Spinning at up to 14,500 rpm, this bell joins a drone motor's magnet ring to its shaft and passes 0.52 N m to the propeller clamped on top. With heights from the motor's mounting face, it takes a steel ring 33.48 mm outside, 1.3 thick and 11 high, whose top is at 16.1 mm, and a shaft seat 5.616 mm in diameter that rises from an 8 mm collar at 16.1 mm; the 14 mm propeller hub sits at 21.5 mm. The fixed coils reach up to 17.4 mm round an opening 16.4 mm wide, the fixed bearing tube inside them up to 15.2 mm and the 30 mm foot of the fixed base up to 4 mm, and the coils need cooling air; the motor works in wet air, and 1,600 bells are needed a year.

Both neighbours are pressed in, so the bell lives in tension, in the wet. I choose 6061-T6, which bears that without cracking where stronger 7075-T6 would be at risk. The rim is 0.8 mm thick. The ring's 0.08 mm interference stretches it to roughly 135 MPa, about half of yield.

It is turned from bar so that the ring seat, the 5.6 mm bore and the propeller seat run true, then milled and anodised.

The hub runs from the collar up to the propeller seat, 5.4 mm long. Its 0.016 mm press alone holds nearly 3 N m at nominal size. The propeller nut also clamps the hub against the collar.

The ceiling starts at 18.2 mm, 0.8 above the coils, and is 1.8 mm thick. Six windows let air through and leave spokes 2.2 mm wide. The rim ends at 4.5 mm, 0.5 clear of the base.

The model, in CadQuery:

```python
"""Motor bell."""

import cadquery as cq

LEAD_IN = 0.3
RING_D = 33.4
RING_TOP = 16.1
BELL_D, BELL_Z, BELL_CEILING, BELL_TOP, BELL_EDGE = 35, 4.5, 18.2, 20, 3.5
SEAT_D, SEAT_Z = 13, 21.5
BOSS_D, HUB_BORE, HUB_LEAD, CEILING_D, CEILING_CORNER = 10, 5.6, 0.2, 31.6, 0.5  # the hub reaches down to the flux ring's shoulder
SPOKES, SPOKE_W, WINDOW_RADII, WINDOW_CORNER = 6, 2.2, (7.5, 15), 1.2


def bell_windows():
    height = SEAT_Z - BELL_CEILING
    plane = cq.Workplane("XY", origin=(0, 0, BELL_CEILING))
    spokes = (
        plane.polarArray(sum(WINDOW_RADII) / 2, 0, 360, SPOKES)
        .rect(BELL_D / 2, SPOKE_W)
        .extrude(height)
    )
    return (
        plane.circle(WINDOW_RADII[1])
        .circle(WINDOW_RADII[0])
        .extrude(height)
        .cut(spokes)
        .edges("|Z")
        .fillet(WINDOW_CORNER)
    )


windows = bell_windows()
rim, seat, ring, boss, bore = BELL_D / 2, SEAT_D / 2, RING_D / 2, BOSS_D / 2, HUB_BORE / 2
bell = (
    cq.Workplane("XZ")
    .moveTo(ring + LEAD_IN, BELL_Z)
    .lineTo(rim, BELL_Z)
    .lineTo(rim, BELL_TOP - BELL_EDGE)
    .tangentArcPoint((-BELL_EDGE, BELL_EDGE), relative=True)
    .lineTo(seat + SEAT_Z - BELL_TOP, BELL_TOP)
    .lineTo(seat, SEAT_Z)
    .lineTo(bore, SEAT_Z)
    .lineTo(bore, RING_TOP + HUB_LEAD)
    .lineTo(bore + HUB_LEAD, RING_TOP)
    .lineTo(boss, RING_TOP)
    .lineTo(boss, BELL_CEILING - CEILING_CORNER)
    .tangentArcPoint((CEILING_CORNER, CEILING_CORNER), relative=True)
    .lineTo(CEILING_D / 2 - CEILING_CORNER, BELL_CEILING)
    .tangentArcPoint((CEILING_CORNER, -CEILING_CORNER), relative=True)
    .lineTo(CEILING_D / 2, RING_TOP)
    .lineTo(ring, RING_TOP)
    .lineTo(ring, BELL_Z + LEAD_IN)
    .close()
    .revolve(360, (0, 0, 0), (0, 1, 0))
    .cut(windows)
)

result = bell
```
